- Job: in a vehicle's fork slot, holds a carriage's rollers down, guides it sideways, and carries one side of the fork in travel.
- Datum: vehicle front y = 0, roller track z = 0, fork's centreline x = 0.
- Track rollers are 35 in diameter, at x 87.3 to 99.3.
- Side rollers reach x 87.8, at z 41.7 to 53.7, and travel up to y 1,279. They push outward with 2.1 kN at peak.
- Slot wall: face at x 102, with upright slots 5.5 x 9.5 at z 48, every 186 from y 92 to 1,208. Being welded, it is not straight; packing of 0.5 to 4 goes between.
- The fork's guides reach x 96, underside at z 59. They settle on this part with about 200 N, and may arrive from the rear up to 15 low.
- Room: y 5.5 to 1,303.5.
- 600 a year.

One straight bar can do all three jobs with three of its faces. Its section is 12 x 23: underside at z 35.3, 0.3 above the rollers; inner face at x 88, 0.2 from the side rollers; top at z 58.3, just under the guides. That leaves 2 behind it for packing.

The worst push comes 71 beyond the last screw: 2.1 kN x 71 mm = 149 N·m. Across a tapped hole the section modulus is 18 x 12²/6 = 432 mm³, so 345 MPa. Bright-drawn C45 yields at about 500 and comes straight enough to use as it is. 12 x 23 is no stock size, so it is drawn to order: a year's 600 bars weigh 1.7 t. Mild steel would bend.

It is sawn to 1,286 and tapped M5 right through at seven places, so screws come from behind the wall and no head stands in the rollers' way. The rear end is cut to a 30° ramp over the full 23, deeper than the 15 by which a guide can arrive low. At y 1,279 the inner face still reaches up to z 48, so a side roller bears there on about half its width.

The model, in FreeCAD:

```python
"""Support bar. y is the vehicle's; z counts from the floor, 27 below the roller track, and x from the bar's middle, 94 from the fork's centreline."""

import math
import FreeCAD as App
import Part
from FreeCAD import Vector

PLATE = 5
FLOOR_Z = 22
FLOOR_TOP = FLOOR_Z + PLATE
ROLLER_D = 35
BAR_W = 12
BAR_H = 23
BAR_YS = (15, 1301)
BAR_RAMP = 30
BAR_Z = FLOOR_TOP + ROLLER_D + 0.3
BAR_TOP, RAMP_L = BAR_Z + BAR_H, BAR_H / math.tan(math.radians(BAR_RAMP))
BAR_SCREWS = [(92 + 186 * k, 75) for k in range(7)]
PX = Vector(1, 0, 0)


def drill(shape, points, out, d, depth):
    """Plain holes, or threads at their major diameter, from a face that looks along out."""
    return shape.cut([Part.makeCylinder(d / 2, depth, p, -out) for p in points])


front, rear = BAR_YS
corners = [(front, BAR_Z), (rear, BAR_Z), (rear - RAMP_L, BAR_TOP), (front, BAR_TOP)]
profile = Part.makePolygon([Vector(-BAR_W / 2, y, z) for y, z in corners + corners[:1]])
bar = Part.Face(profile).extrude(PX * BAR_W)
bar = drill(bar, [Vector(BAR_W / 2, y, z) for y, z in BAR_SCREWS], PX, 5, BAR_W)

result = bar
Part.show(result)
```
